Cartons of 25 kg run against a sheet-steel end stop at 0.4 m/s. The stop is screwed to the conveyor's rails only at its foot, well below the point of impact, so it needs a tie to each rail near the top. Design that tie; we use two a machine, 400 a year.

The datum is the stop's face, 3 mm thick steel, to which the tie is welded. The rail begins 3 mm from it. The tie lies under the rail's top flange, which is 3 mm thick with a flat 32 mm wide underneath. The flange has 6.6 mm holes on the middle line of that flat, at 28 and 48 mm from the stop's face. M6 screws come from above: 10 mm long on one side, and on the other 20 mm long through the 6 mm foot of a sensor. Allow a pull of 300 N on each tie.

The impact pushes the stop away from the rail, so the tie works in tension. A flat plate in line with that pull is enough: S235, 59 x 26 x 6 mm, laser-cut. At 26 mm wide it keeps 3 mm clear of both edges of the flange's flat underside.

Two M6 threads, 28 and 48 mm from the stop's face, match the flange's holes. Across a thread, (26 − 6) × 6 = 120 mm² remain, so 300 N gives 2.5 MPa. The thickness comes from the screws instead: 6 mm holds six turns of M6, and the 10 mm screw, less 3 mm of flange, fills them all. With threads in the plate nobody has to hold a nut under the flange, and the sensor's longer screws use the same holes.

The end at the stop is square for the weld. The two free corners are cut by 4 mm, so they don't catch as the stop is slid onto the rails.

The part in CadQuery (millimetres):

```python
"""Stop lug. Ties the end stop to a rail's upper flange, near where the cartons strike.
x = 0 is the rail's end; the stop's face is at x = -3."""

import cadquery as cq

CHANNEL_T = 3
STOP_SCREW_X = 25
STOP_LUG, LUG_SCREWS_X = (56, 26, 6), (STOP_SCREW_X, 45)

EYE_SCREWS = [(x, 0) for x in LUG_SCREWS_X]

length, w, t = STOP_LUG
lug = (
    cq.Workplane("XY", origin=(-CHANNEL_T, 0, 0))
    .box(length + CHANNEL_T, w, t, centered=(False, True, False))
    .edges("|Z and >X")
    .chamfer(4)
    .faces(">Z")
    .workplane(origin=(0, 0, 0))
    .pushPoints(EYE_SCREWS)
    .hole(6)  # M6
)

result = lug
```
